- Closes the lower end of a turning focus tube in opera glasses, takes the pivot screw and acts as the inner end stop.
- Datum: the tube's lower end face, heights upwards.
- Focus tube: 10.3 mm outside, socket M8.5 x 0.5, 4.5 mm deep.
- Focus rod: lands on the piece at 3.5 with up to 440 N. Its end has a solid core 6 mm across.
- Pivot screw: M2.5 x 0.45 from below. Its 3.44 mm shoulder seats at -2.1, and its tip reaches 2.9.
- Lower bridge: top face at -2.5. It stands still while the piece turns, and must not be touched.
- Barrels leave 9 mm of radius.
- Tightened by hand, then thread-locked. Visible between the barrels, in dark trim.
- 1,500 a year.

This is a small threaded plug that takes a blow from the rod, so I turn it from C360 brass and blacken it.

The spigot ends at 3.5 mm, where the rod must stop. The M2.5 hole runs right through and opens to 2.9 mm at the top. The rod's core still bears on about 22 mm², or 20 MPa at 440 N. The pivot screw's tip stays 0.6 mm below that face, so the rod never strikes it.

A 1.1 mm relief behind the M8.5 thread lets the shoulder seat squarely on the tube. The rim is 11.4 mm across and 1.3 mm thick, rounded and knurled, so it stands 0.55 mm proud of the tube for the fingers.

Below the rim a 4.6 mm neck reaches down to -2.1. It gives the screw's shoulder a seat and stays 0.4 mm clear of the bridge.

CAD program (FreeCAD, mm):

```python
"""Foot."""

import math

import FreeCAD as App
import Part
from FreeCAD import Vector

EDGE = 0.3  # broken edges and thread starts
FINE = 0.5  # pitch of the metric fine threads
COLUMN_M = 8.5
ENGAGED = 3  # length of a spigot in its thread
THREADED = ENGAGED + FINE
RELIEF = 1.1  # width of a thread's relief or run-out
PIVOT_M = 2.5
PIVOT_MOUTH = 2.9
KNURL_PITCH, KNURL_DEPTH, BULGE = 0.5, 0.2, 0.2  # milled rims, and the rounding of the beaded ones

FOOT_RIM = (5.7, -1.3, 0)  # a knurled band: radius, bottom, top
FOOT_H, FOOT_NECK_R = 2.1, 2.3


def knurl(radius, bottom, top):
    """The grooves of a milled rim."""
    z = bottom - KNURL_DEPTH
    square = Part.makePolygon([
        Vector(radius + KNURL_DEPTH, 0, z),
        Vector(radius, KNURL_DEPTH, z),
        Vector(radius - KNURL_DEPTH, 0, z),
        Vector(radius, -KNURL_DEPTH, z),
        Vector(radius + KNURL_DEPTH, 0, z),
    ])
    groove = Part.Face(square).extrude(Vector(0, 0, top - bottom + 2 * KNURL_DEPTH))
    count = round(2 * math.pi * radius / KNURL_PITCH)
    return Part.makeCompound(
        [groove.rotated(Vector(0, 0, 0), Vector(0, 0, 1), i * 360 / count) for i in range(count)]
    )


rim_r, rim_bottom, rim_top = FOOT_RIM

neck = Part.makePolygon([
    Vector(PIVOT_M / 2, 0, -FOOT_H),
    Vector(FOOT_NECK_R, 0, -FOOT_H),
    Vector(FOOT_NECK_R, 0, rim_bottom),
    Vector(rim_r - BULGE, 0, rim_bottom),
])
# rounded rim
rim = Part.Arc(
    Vector(rim_r - BULGE, 0, rim_bottom),
    Vector(rim_r, 0, (rim_bottom + rim_top) / 2),
    Vector(rim_r - BULGE, 0, rim_top),
).toShape()
# threaded spigot, with a relief at the root and a chamfered tip
spigot = Part.makePolygon([
    Vector(rim_r - BULGE, 0, rim_top),
    Vector(COLUMN_M / 2 - EDGE, 0, rim_top),
    Vector(COLUMN_M / 2 - EDGE, 0, RELIEF),
    Vector(COLUMN_M / 2, 0, RELIEF),
    Vector(COLUMN_M / 2, 0, THREADED - EDGE),
    Vector(COLUMN_M / 2 - EDGE, 0, THREADED),
    Vector(PIVOT_MOUTH / 2, 0, THREADED),
])
# countersunk pivot hole
pivot = Part.makePolygon([
    Vector(PIVOT_MOUTH / 2, 0, THREADED),
    Vector(PIVOT_M / 2, 0, THREADED - (PIVOT_MOUTH - PIVOT_M) / 2),
    Vector(PIVOT_M / 2, 0, -FOOT_H),
])

profile = Part.Wire(neck.Edges + [rim] + spigot.Edges + pivot.Edges)
part = Part.Face(profile).revolve(Vector(0, 0, 0), Vector(0, 0, 1), 360)

result = part.cut(knurl(*FOOT_RIM))
Part.show(result)
```
